- Closes the open end of a stand, so that no hand reaches the cables and motors behind it. Two bundles of cables still have to pass.
- The opening is 1,190 mm wide between the legs. It runs from a tie, 175 to 225 mm above the floor, up to a beam at 425 to 475 mm.
- Tie and beam have flush M6 threads in their outer faces, at heights of 200 and 450 mm, ±550 mm from the middle.
- The bundles come through at ±530 mm, 250 mm above the floor, each in a rubber grommet for a 32 mm hole. The grommets are sold for walls of 2, 4 and 5 mm.
- Load: a knock from a foot or a trolley, nothing lasting.
- Painted surroundings, dry hall, 30 a year.

A flat sheet is enough, because tie and beam back it along both long edges. It measures 1,160 × 290 mm and is laser-cut from 2 mm DC01, the thinnest wall that the grommets fit, then powder coated. No fold is needed, since only 200 mm of its height is unsupported.

The sheet covers the tie from 180 mm and the beam up to 470 mm, so it laps each by 45 mm. At the sides 15 mm stays free to each leg, clear of the weld beads.

Four 6.6 mm holes on 1,100 × 250 mm meet the M6 threads with 0.6 mm of play for a welded stand. The two 32 mm holes sit 75 mm below the sheet's middle. They keep 34 mm of metal to its ends, and the corners are rounded to 5 mm.

CAD program (FreeCAD, mm):

```python
"""End skirt, seen from outside. x runs across the stand and y upward, from the sheet's middle, 325 above the floor; z = 0 lies on tie and beam."""

import FreeCAD as App
import Part
from FreeCAD import Vector

THIN = 2
CLEAR = {3: 3.4, 4: 4.5, 5: 5.5, 6: 6.6, 8: 9, 12: 13.5}  # ISO 273 clearance holes
DUCT_WAY = 32
PANEL = (1160, 290)
PANEL_Z = 325
PANEL_SCREWS = (1100, 250)
TROUGH_X = 530
TROUGH_Z = 250

skirt = Part.makeBox(*PANEL, THIN, Vector(-PANEL[0] / 2, -PANEL[1] / 2, 0))
corners = [e for e in skirt.Edges if e.BoundBox.ZLength > THIN / 2]
skirt = skirt.makeFillet(5, corners)

holes = [
    Part.makeCylinder(CLEAR[6] / 2, THIN, Vector(x, y, 0))
    for x in (-PANEL_SCREWS[0] / 2, PANEL_SCREWS[0] / 2)
    for y in (-PANEL_SCREWS[1] / 2, PANEL_SCREWS[1] / 2)
]
holes += [
    Part.makeCylinder(DUCT_WAY / 2, THIN, Vector(x, TROUGH_Z - PANEL_Z, 0))
    for x in (-TROUGH_X, TROUGH_X)
]
skirt = skirt.cut(holes)

result = skirt
Part.show(result)
```
